A crop-spraying drone's propeller sits on a motor bell, and this part guides the bell in two bearings. Heights are from the motor's foot.

- Bearing inner rings: 10 mm bore, at 6 to 11 mm and 27 to 32 mm. A spring washer must be able to slide the upper ring.
- Bell: 10.00 mm bore from 37 to 43 mm, with a flat top at 43.
- The propeller's lower plate is 3 mm thick, lies on that top and has a 14.1 mm bore to be centred.
- The propeller pulls up with 117 N at 5,700 rpm. That pull must reach the underside of the lower ring. Torque goes straight from bell to propeller.
- Whatever holds the lower ring has 6 mm of height below it, in a 19 mm bore, and must come off for service.
- Spray mist gets in. 1,200 a year.

The part needs true bearing seats, resistance to spray and a way to pass on an upward pull. I turn it in 420 stainless steel, which can be hardened, and below the bell I grind it to between 9.985 and 9.991 mm, which the model draws as 10. A ring's bore may be as small as 9.992 mm, so the rings fit closely but still slide; on a full 10 mm they could jam.

A head 14 mm across rests on the bell's top. The pull goes through that face and doesn't depend on the press fit. The same head centres the propeller plate, and at 2.5 mm high it stays below the plate's upper side.

In the bell the shaft grows to 10.03 mm, for a press fit. The change takes 1 mm just below the bell, clear of the upper ring.

The lower end has an M6 thread 11 mm deep. A button screw and washer take 3.3 + 1.6 = 4.9 mm of the 6 mm. Around the thread the steel sees only 117 / 50 = 2.3 MPa.

The model, in build123d:

```python
"""Motor shaft."""

from build123d import *

CUT = Mode.SUBTRACT
PITCH = {3: 0.5, 4: 0.7, 5: 0.8, 6: 1.0}
CORE = {3: 2.5, 4: 3.3, 5: 4.2, 6: 5.0}  # tap drills
BEARING_BORE = 10
BEARING_Z = (6, 27)
BELL_CEILING = 37
BOSS_TOP = 43
PRESS_FIT = 0.03
PILOT_D, PILOT_H, SHAFT_TAP = 14, 2.5, 11


def turned(profile):
    """A solid of revolution about Z from (radius, height) corners."""
    with BuildPart() as part:
        with BuildSketch(Plane.XZ):
            Polygon(*profile, align=None)
        revolve(axis=Axis.Z)
    return part.part


def tapped(d, depth):
    """A blind tapped hole down from the origin: the thread, three pitches of core and the drill's point."""
    floor = depth + 3 * PITCH[d]
    return turned([(0, 0), (0, -floor - 0.3 * CORE[d]), (CORE[d] / 2, -floor), (CORE[d] / 2, -depth), (d / 2, -depth), (d / 2, 0)])


def facing(point, way):
    return Plane(origin=point, z_dir=way).location


r, seat, head, top = BEARING_BORE / 2, (BEARING_BORE + PRESS_FIT) / 2, PILOT_D / 2, BOSS_TOP + PILOT_H
with BuildPart() as shaft:
    add(turned([(0, BEARING_Z[0]), (r - 0.5, BEARING_Z[0]), (r, BEARING_Z[0] + 0.5), (r, BELL_CEILING - 1), (seat, BELL_CEILING), (seat, BOSS_TOP), (head, BOSS_TOP), (head, top - 0.5), (head - 0.5, top), (0, top)]))
    with Locations(facing((0, 0, BEARING_Z[0]), (0, 0, -1))):
        add(tapped(6, SHAFT_TAP), mode=CUT)

result = shaft.part
```
